The cover closes the underside of a ship turret's fixed can, carries its connectors and holds its circuit boards, which come out with it for service. Heights are from the can's lower rim, positive inside. The can has a 190 mm bore, a rim 208 mm across and eight M4 threads at radius 99.7 from 22.5°. Outside, three receptacles each need a 23 mm hole and M3 threads on a 24.6 mm square, at (−46, −54), (56, −46) and (−68, −14); an M8 earth stud goes through at (18, −70). Inside, boards stand on M3 screws at x ±42, y ±26 and ±74. The lowest has its underside at +8, and its corners reach radius 91. A plug block has M3 screws at x −1 and 53, y 0. Pressure inside reaches 0.3 bar, with salt water outside. Forty a year.

This is a sealed lid that must also take many threads without leaking. I turn it from 6061 bar, drill it and paint it white.

The floor is 9 mm thick. Pressure doesn't ask for that: 0.3 bar over the 190 mm bore is 850 N, about 106 N on each of eight screws, and some 4 MPa in the plate. The threads do. All M3 holes are blind, and the deepest, 6.5 mm plus the drill's run-out, still leaves about 1 mm of metal. Only the connector holes and the earth stud go through the floor, where gaskets or a sealing washer close them.

A spigot of 189.9 mm rises 8 mm into the can with an O-ring groove in its side. Its inner edge is chamfered by 3.5 mm, because the lowest board's corners come down to that level; it clears them by 1.1 mm. The O-ring grips, so two M4 jacking threads in the rim push the cover off.

CAD program (CadQuery, mm):

```python
"""Bottom cover. Z points into the can, and Z = 0 lies 161 above the can's lower rim."""

import math
import cadquery as cq

COVER_FIT = 0.05
BREAK = 0.5  # chamfer of turned edges, and of the cut edges that a hand meets
GROOVE_W = 2.65
GROOVE_DEEP = 1.5
PITCH = {3: 0.5}
CLEARANCE = {4: 4.5}
CAN_BORE_R = 95
CAN_BOTTOM = -161
BAND_R = 104
COVER_BOTTOM, COVER_FLOOR, COVER_TOP, COVER_ROOM_R = -167, -158, -153, 89
COVER_RELIEF = 3.5  # chamfer inside the cover's rim, under the corners of the lower drive board
RECEPTACLES = {"Power receptacle": (-46, -54), "Signal receptacle": (56, -46), "Video receptacle": (-68, -14)}
RECEPTACLE_CUTOUT = 23
RECEPTACLE_PITCH = 24.6
RECEPTACLE_T = 2.5
FLANGE_GASKET_SET = 0.65
EARTH_AT = (18, -70)
BASE_PLUG_X = 26
BOARD_T = 1.6
BOARD_POSTS = [(x, y) for x in (-42, 42) for y in (-24, 24)]
BOARD_Y, SPACERS = 50, {"Board spacer": 5, "Stack spacer": 13, "Controller spacer": 18}  # all three boards stand on the bottom cover
COVER_SCREW_R = 99.7
COVER_GROOVE = (CAN_BORE_R, CAN_BOTTOM + 4.2)


def circle_of(radius, count, start=0, centre=(0, 0)):
    angles = [math.radians(start + 360 * k / count) for k in range(count)]
    return [(centre[0] + radius * math.cos(a), centre[1] + radius * math.sin(a)) for a in angles]


def square_of(pitch, centre=(0, 0)):
    return circle_of(pitch / math.sqrt(2), 4, 45, centre)


def tapped(points, face, inward, length, grip, d=3):
    """Blind tapped holes for screws, from a face at z; inward is 1 for up and -1 for down."""
    depth = math.ceil(2 * (length - grip + 1.6 * PITCH[d])) / 2
    drill_depth = depth + 1.6 * PITCH[d]
    r, core = d / 2, (d - PITCH[d]) / 2
    tool = (
        cq.Workplane("XZ")
        .polyline([
            (0, face),
            (r, face),
            (r, face + inward * depth),
            (core, face + inward * depth),
            (core, face + inward * drill_depth),
            (0, face + inward * (drill_depth + 0.6 * core)),
        ])
        .close()
        .revolve(360, (0, 0, 0), (0, 1, 0))
        .val()
    )
    return cq.Workplane("XY").pushPoints(points).eachpoint(lambda loc: tool.moved(loc))


# Turned body, with the O-ring groove
spigot_r = CAN_BORE_R - COVER_FIT
groove_r, groove_z = COVER_GROOVE[0] - GROOVE_DEEP, COVER_GROOVE[1]
BOTTOM_COVER = [
    (0, COVER_BOTTOM),
    (BAND_R - BREAK, COVER_BOTTOM),
    (BAND_R, COVER_BOTTOM + BREAK),
    (BAND_R, CAN_BOTTOM - BREAK),
    (BAND_R - BREAK, CAN_BOTTOM),
    (spigot_r, CAN_BOTTOM),
    (spigot_r, groove_z - GROOVE_W / 2),
    (groove_r, groove_z - GROOVE_W / 2),
    (groove_r, groove_z + GROOVE_W / 2),
    (spigot_r, groove_z + GROOVE_W / 2),
    (spigot_r, COVER_TOP - BREAK),
    (spigot_r - BREAK, COVER_TOP),
    (COVER_ROOM_R + COVER_RELIEF, COVER_TOP),
    (COVER_ROOM_R, COVER_TOP - COVER_RELIEF),
    (COVER_ROOM_R, COVER_FLOOR),
    (0, COVER_FLOOR),
]
part = cq.Workplane("XZ").polyline(BOTTOM_COVER).close().revolve(360, (0, 0, 0), (0, 1, 0))

# Through holes: cover screws, jacks, earth and receptacles
floor = cq.Workplane("XY", origin=(0, 0, COVER_FLOOR))
part = (
    part.copyWorkplane(floor)
    .pushPoints(circle_of(COVER_SCREW_R, 8, 22.5))
    .hole(CLEARANCE[4])
    .copyWorkplane(floor)
    .pushPoints(circle_of(COVER_SCREW_R, 2))
    .hole(4)
    .copyWorkplane(floor)
    .pushPoints([EARTH_AT])
    .hole(8)
    .copyWorkplane(floor)
    .pushPoints(list(RECEPTACLES.values()))
    .hole(RECEPTACLE_CUTOUT)
)

# Blind tapped holes: receptacles from below, boards and base socket from above
receptacle_screws = [p for at in RECEPTACLES.values() for p in square_of(RECEPTACLE_PITCH, at)]
drive_screws = [(x, BOARD_Y + y) for x, y in BOARD_POSTS]
control_screws = [(x, y - BOARD_Y) for x, y in BOARD_POSTS]
base_socket_screws = circle_of(27, 2, centre=(BASE_PLUG_X, 0))
drive_grip = SPACERS["Board spacer"] + SPACERS["Stack spacer"] + 2 * BOARD_T
control_grip = SPACERS["Controller spacer"] + BOARD_T

result = (
    part.cut(tapped(receptacle_screws, COVER_BOTTOM, 1, 8, RECEPTACLE_T + FLANGE_GASKET_SET))
    .cut(tapped(drive_screws, COVER_FLOOR, -1, 25, drive_grip))
    .cut(tapped(control_screws, COVER_FLOOR, -1, 25, control_grip))
    .cut(tapped(base_socket_screws, COVER_FLOOR, -1, 10, 5.5))
)
```
